One side of the fork that hangs a gripper from a palletizing robot's forearm. Taking the wrist pivot as datum, it carries one end of a 40 mm shaft whose 50 mm head, 6 mm thick, must not stand proud outside. It joins a 20 mm cross plate whose top lies 83 mm below the pivot. The forearm's hub ends 2 mm inside the fork's inner face, and the gripper turns past underneath at 119 mm below the pivot.

The fork holds 120 kg. Turning the gripper puts up to 4.9 kN fore and aft on this side at the pivot, and braking adds 1.2 kN sideways. We build 60 a year.

This is a flat plate with one accurate bore, so it is laser-cut from 20 mm S355, and the bore is machined. S355 also welds well to the cross plate.

The outline is a 51 mm radius round the pivot running down into a straight 102 mm wide leg. It ends 117 mm below the pivot: past the cross plate, so there is an edge to weld along, and 2 mm clear of the gripper.

Fore and aft, 4,900 N x 83 mm on a 20 x 102 mm section gives 12 MPa. Sideways is the weak direction: 1,200 x 83 / (102 x 20² / 6) = 15 MPa, if this plate took it alone. At 10 mm that would be 59 MPa, with eight times the flex.

A 50.2 mm recess, 6 mm deep, sinks the shaft's head and leaves 14 mm of bore to carry the shaft. An M10 hole 70 mm below the pivot and a 4 mm hole at 36 mm complete it.

The model, in CadQuery:

```python
"""Wrist cheek."""

import cadquery as cq

LINK_T = 20
WRIST_BEARING = (40, 68, 19)
CHEEK_W = 102
CHEEK_DROP = 117
CHEEK_SCREW, CHEEK_HOLE, CHEEK_HOLE_D = (0, -70), (0, -36), 4
SHAFT_RECESS_D = 50.2
SHAFT_HEAD_T = 6

cheek = (
    cq.Workplane("XY")
    .moveTo(-CHEEK_W / 2, -CHEEK_DROP)
    .lineTo(CHEEK_W / 2, -CHEEK_DROP)
    .lineTo(CHEEK_W / 2, 0)
    .threePointArc((0, CHEEK_W / 2), (-CHEEK_W / 2, 0))
    .close()
    .extrude(LINK_T)
    .faces(">Z")
    .workplane(origin=(0, 0, LINK_T))
    .cboreHole(WRIST_BEARING[0], SHAFT_RECESS_D, SHAFT_HEAD_T)
    .pushPoints([CHEEK_SCREW])
    .hole(10)
    .pushPoints([CHEEK_HOLE])
    .hole(CHEEK_HOLE_D)
)

result = cheek
```
